Two lengthwise beams carry the guides of a laser cutter's gantry. This member joins them and holds up the cutting table between them. Heights count from the floor, widths from the machine's centre.

- The beams' inner faces stand at 730 mm left and right. They are flat from 456 to 664 high.
- The table stands on the member's top, at 630, on three upright plates 5 mm thick, at -600, 0 and +600.
- Load with a 190 kg sheet on the table: 1.4 kN in all, of which 0.9 kN comes down at the middle. While the sheet is slid in over the front: 1.9 kN, spread over the middle 1300 mm.
- Sag at the middle under 0.1 mm.
- It is permanently joined to both beams, and also keeps them parallel.
- Hot slag may land on it.
- Yearly need: 600.

Stiffness matters here, since the load is small. A rectangular tube stood on edge gives depth for little weight, and its closed section also resists twisting between the beams. It is stock S235, sawn square to 1460 mm to fill the gap, and welded all round.

The section is 100 x 160 mm with 6 mm walls. Under 0.9 kN at mid-span it sags 900 x 1460³ / (48 x 210,000 x 9.8e6) = 0.03 mm, and bending stress is about 3 MPa. The spread load of 1.9 kN gives 0.04 mm.

With its top at 630, the 160 mm depth ends at 470. Both edges then meet the flat part of the beams' faces, clear of the rounded corners. The 100 mm width gives the table's plates a broad seat to be welded on. There are no holes.

The part in FreeCAD (millimetres):

```python
"""Cross tube. Heights count from its middle, which lies 550 above the floor."""

import FreeCAD as App
import Part
from FreeCAD import Vector

LEG = 160
LEG_X = 810
CROSS_W = 100
CROSS_H = 160
CROSS_WALL = 6
INNER_X = LEG_X - LEG / 2


def slab(w, h, r, x0, x1):
    """A box with round corners, w along y and h along z, from x0 to x1."""
    box = Part.makeBox(x1 - x0, w, h, Vector(x0, -w / 2, -h / 2))
    # the four long edges, at the corners of the profile
    corners = [
        e
        for e in box.Edges
        if abs(abs(e.CenterOfMass.y) - w / 2) < 1e-6
        and abs(abs(e.CenterOfMass.z) - h / 2) < 1e-6
    ]
    return box.makeFillet(r, corners)


def tube(w, h, wall, x0, x1):
    outer = slab(w, h, 2 * wall, x0, x1)
    inner = slab(w - 2 * wall, h - 2 * wall, wall, x0, x1)
    return outer.cut(inner)


cross = tube(CROSS_W, CROSS_H, CROSS_WALL, -INNER_X, INNER_X)

result = cross
Part.show(result)
```
